Each of two jaws in a pneumatic gripper carries a finger and slides 6 mm outwards. In mm, closed: x from the gripper's centre, z up from the finger face.
- Channel: 12.06 wide, roof z 16, ending at x 38; three 15° grooves a side at z 7.5, 10.7, 13.9, 17.8 across their roots.
- Wedge, 9.5 wide, z 8.5 to 18, drops 7.15 to open. Its hook leans 40° outwards from z, outer face at x 7, z 8.5; 3 thick, then a 5 wide neck for 3.
- Cover below: to x 9.8, top z 1.
- Finger: two M4 screws 13 apart, 6 mm sleeves.
- Switch cam: 8.9×5×5, outer face set between x 26.1 and 31; M2 screw at y −1.8, z 13.3.
- Loads: 1,100 N down between the finger screws; 145 N along x, 75 below the face.
- Greased, millions of strokes.
- 6,000 a year.

Wear and a 75 mm finger set this part. The finger's moment is about 12.6 N m. Ribs 31 mm long, three a side, bring the peak pressure down to about 5 MPa. That length also keeps the jaw inside the channel when open.

I mill it from 16MnCr5, broach the ribs and cut the sloping T-slot while it is soft, since no grinding wheel gets under the slot's lips. After case hardening, the rib flanks, sides, finger face and sleeve seats are ground.

The slot gives the hook 0.04 mm on each face. Its lips are 2.76 mm thick, and its mouth is cut back to lead the hook in.

The inner end is stepped up to z 1.4 to pass over the cover. The cam has a pocket in the outer end. The inner finger thread stops at 9 mm because the cam's screw thread runs above it; the outer one can run through into the pocket.

CAD program (FreeCAD, mm):

```python
"""Jaw. The origin lies in the finger face's plane, on the gripper's axis when closed."""

from math import cos, radians, tan

import FreeCAD as App
import Part
from FreeCAD import Vector

EDGE, LEAD = 0.2, 0.3
DRILL_ANGLE = 140
PITCH = {2: 0.4, 2.5: 0.45, 3: 0.5, 4: 0.7, 5: 0.8}
CORE_W, RIBS_W = 12, 17.5
RIB_MID_Z, RIB_PITCH, RIB_TIP, RIB_ANGLE = 10.7, 3.2, 0.8, 15
RIB_ZS = [RIB_MID_Z + k * RIB_PITCH for k in (-1, 0, 1)]
JAW_X0, PAD_X0, JAW_X1 = 0.5, 10.3, 31.5
STEP_Z, JAW_H = 1.4, 15.8
FINGER_X, FINGER_PITCH = 14.2, 13
FINGER_HOLES = [(FINGER_X, 0), (FINGER_X + FINGER_PITCH, 0)]
FINGER_SEAT_D, SEAT_DEPTH = 6, 2.5
FINGER_THREADS = [(4, 9, 10.5), (4, 12.4, 14)]  # size, tapped depth, drilled depth
CAM_H = 5
CAM_Z = JAW_H - CAM_H / 2
CAM_SCREW_Y = -1.8
CAM_POCKET_W, CAM_POCKET_X, CAM_POCKET_R = 9, 21, 1.1  # inner end
CAM_THREAD = (2, 7.4, 8.1)
WEDGE_ANGLE = 40
SLOPE = tan(radians(WEDGE_ANGLE))
WEDGE_L, WEDGE_NOSE, WEDGE_W, WEDGE_H = 28.5, 14, 9.5, 9.5
HOOK_T, HOOK_GROOVE, NECK_W = 3, 3, 5
WEDGE_Z, HOOK_PLAY, CHEEK_PLAY, LIP_PLAY = 8.5, 0.04, 0.1, 0.2
HOOK_SLOT_W, NECK_SLOT_W = WEDGE_W + 2 * CHEEK_PLAY, NECK_W + 2 * LIP_PLAY
MOUTH_DEPTH = 1
MOUTH_Z = 6.2
MOUTH_R = 1.1


def polygon_face(points):
    return Part.Face(Part.makePolygon(points + points[:1]))


def point_length(d):
    return d / 2 / tan(radians(DRILL_ANGLE / 2))


def hole(spot, outward, *steps, lead=0.0, flat=False):
    """Cutter for a stepped hole into a face. Each step is (diameter, depth); the last ends in a drill's point unless flat."""
    mouth = steps[0][0] / 2
    outline, top = [(0, 0)] + ([(mouth + lead, 0)] if lead else []), lead
    for d, depth in steps:
        outline += [(d / 2, -top), (d / 2, -depth)]
        top = depth
    outline.append((0, -top - (0 if flat else point_length(steps[-1][0]))))
    profile = polygon_face([Vector(r, 0, z) for r, z in outline])
    cutter = profile.revolve(Vector(0, 0, 0), Vector(0, 0, 1), 360)
    cutter.Placement = App.Placement(spot, App.Rotation(Vector(0, 0, 1), outward))
    return cutter


def tapped(spot, outward, thread, lead=EDGE):
    size, tapped_depth, drilled_depth = thread
    return hole(spot, outward, (size, tapped_depth), (size - PITCH[size], drilled_depth), lead=lead)


def rib_half(y):
    """Half the thickness of a jaw rib at y from the middle."""
    return RIB_TIP / 2 + (RIBS_W / 2 - y) * tan(radians(RIB_ANGLE))


def guide_outline(z0, z1):
    """The toothed section of a jaw as (y, z)."""
    root, tip = CORE_W / 2, RIBS_W / 2
    half = [(root, z0)]
    for z in RIB_ZS:
        half += [(y, z + way * rib_half(y)) for y, way in ((root, -1), (tip, -1), (tip, 1), (root, 1))]
    half.append((root, z1))
    return half + [(-y, z) for y, z in reversed(half)]


def hook_x(inward, z):
    """x of the sloping plane that lies so far inside the hook's outer face, z above the wedge's nose."""
    return WEDGE_NOSE / 2 + z * SLOPE - inward / cos(radians(WEDGE_ANGLE))


def hook_band(outer, inner, z0, z1):
    return [(hook_x(inner, z0), z0), (hook_x(outer, z0), z0), (hook_x(outer, z1), z1), (hook_x(inner, z1), z1)]


section = polygon_face([Vector(JAW_X0, y, z) for y, z in guide_outline(0, JAW_H)])
jaw = section.extrude(Vector(JAW_X1 - JAW_X0, 0, 0))
ends = [e for e in jaw.Edges if min(abs(e.CenterOfMass.x - x) for x in (JAW_X0, JAW_X1)) < 1e-3]
jaw = jaw.makeChamfer(LEAD, ends)
jaw = jaw.cut(Part.makeBox(2 * PAD_X0, CORE_W, STEP_Z, Vector(-PAD_X0, -CORE_W / 2, 0)))

# Sloping T-slot: room for the wedge's hook, its neck and its core
for outer, inner, width in ((-HOOK_PLAY, HOOK_T + HOOK_PLAY, HOOK_SLOT_W), (0, WEDGE_L, NECK_SLOT_W),
                            (HOOK_T + HOOK_GROOVE - LIP_PLAY, WEDGE_L, HOOK_SLOT_W)):
    band = polygon_face([Vector(x, -width / 2, WEDGE_Z + z)
                         for x, z in hook_band(outer, inner, -WEDGE_Z, WEDGE_H)])
    jaw = jaw.cut(band.extrude(Vector(0, width, 0)))

# The slot's mouth: the thin edges of its floor and lips are cut back as lead-ins
mouth = Part.makeBox(MOUTH_DEPTH, HOOK_SLOT_W, 2 * MOUTH_Z, Vector(JAW_X0, -HOOK_SLOT_W / 2, -MOUTH_Z))
mouth = mouth.makeFillet(MOUTH_R, [e for e in mouth.Edges if abs(e.Length - MOUTH_DEPTH) < 1e-3])
jaw = jaw.cut(mouth)

# Finger threads
down = Vector(0, 0, -1)
for (x, y), thread in zip(FINGER_HOLES, FINGER_THREADS):
    jaw = jaw.cut(tapped(Vector(x, y, 0), down, thread))
    jaw = jaw.cut(hole(Vector(x, y, 0), down, (FINGER_SEAT_D, SEAT_DEPTH), lead=LEAD, flat=True))

# Cam pocket and the thread of its clamp screw
pocket = Part.makeBox(2 * (JAW_X1 - CAM_POCKET_X), CAM_POCKET_W, CAM_H,
                      Vector(CAM_POCKET_X, -CAM_POCKET_W / 2, JAW_H - CAM_H))
pocket = pocket.makeFillet(CAM_POCKET_R, [e for e in pocket.Edges if abs(e.Length - CAM_H) < 1e-3])
jaw = jaw.cut(pocket)
jaw = jaw.cut(tapped(Vector(CAM_POCKET_X, CAM_SCREW_Y, CAM_Z), Vector(1, 0, 0), CAM_THREAD, lead=0))

result = jaw.removeSplitter()
Part.show(result)
```
